Two square ABS covers of the patrol robot meet rim to rim with a visible gap of 1.5 mm all round. The upper one is lifted off for service and has to find its line again when it comes down. I want a guide inside each of the four sides, fixed to the lower cover: 400 a year.

Both walls are 3 thick. The lower wall leans outward by 1 degree toward the joint, and the upper one leans back inward by 1 degree above it. The straight part of each side is 290 long. On one side another part begins 18 below the lower rim. Inward there is 15 free. The upper cover may arrive 1 mm out of line. It weighs about 2.5 kg and is lowered by hand.

The job is the same along the whole side, so a constant section will do: an ABS profile, extruded and sawn to 260, which fits the 290 straight. ABS bonds well to the cover.

The section is 3 thick and 30 high. Its lower 15 is glued to the inside of the lower wall. The joggle sits just under the rim, so the strip ends about 16 below it and clears the part at 18.

Above the joggle the strip steps 1 mm inward. It needs that room, because it follows the lower wall outward while the upper wall leans in. The two close by 2 degrees, and about 0.7 of the gap is left 11 mm up. Without the step the upper cover would jam.

The last 4 mm slope back by a further 1.5, which catches a rim that comes down 1 mm out of line.

The model, in CadQuery:

```python
"""Lap strip. A joggled profile inside the lower cover's rim, which leads the upper cover into line.

x = 0 is the glued face, and x points outward. y points up along the lower wall, and y = 0 lies 0.75 below the lower rim. The length runs along z.
"""

import cadquery as cq

LAP_L, LAP_H, LAP_T, LAP_STEP = 260, 15, 3, 1
LAP_SECTION = [(0, -LAP_H), (0, 0), (-LAP_STEP, LAP_STEP), (-LAP_STEP, LAP_H - 4), (-LAP_STEP - 1.5, LAP_H), (-LAP_STEP - LAP_T, LAP_H), (-LAP_STEP - LAP_T, 0), (-LAP_T, -LAP_STEP), (-LAP_T, -LAP_H)]

result = cq.Workplane("XY").polyline(LAP_SECTION).close().extrude(LAP_L / 2, both=True)
```
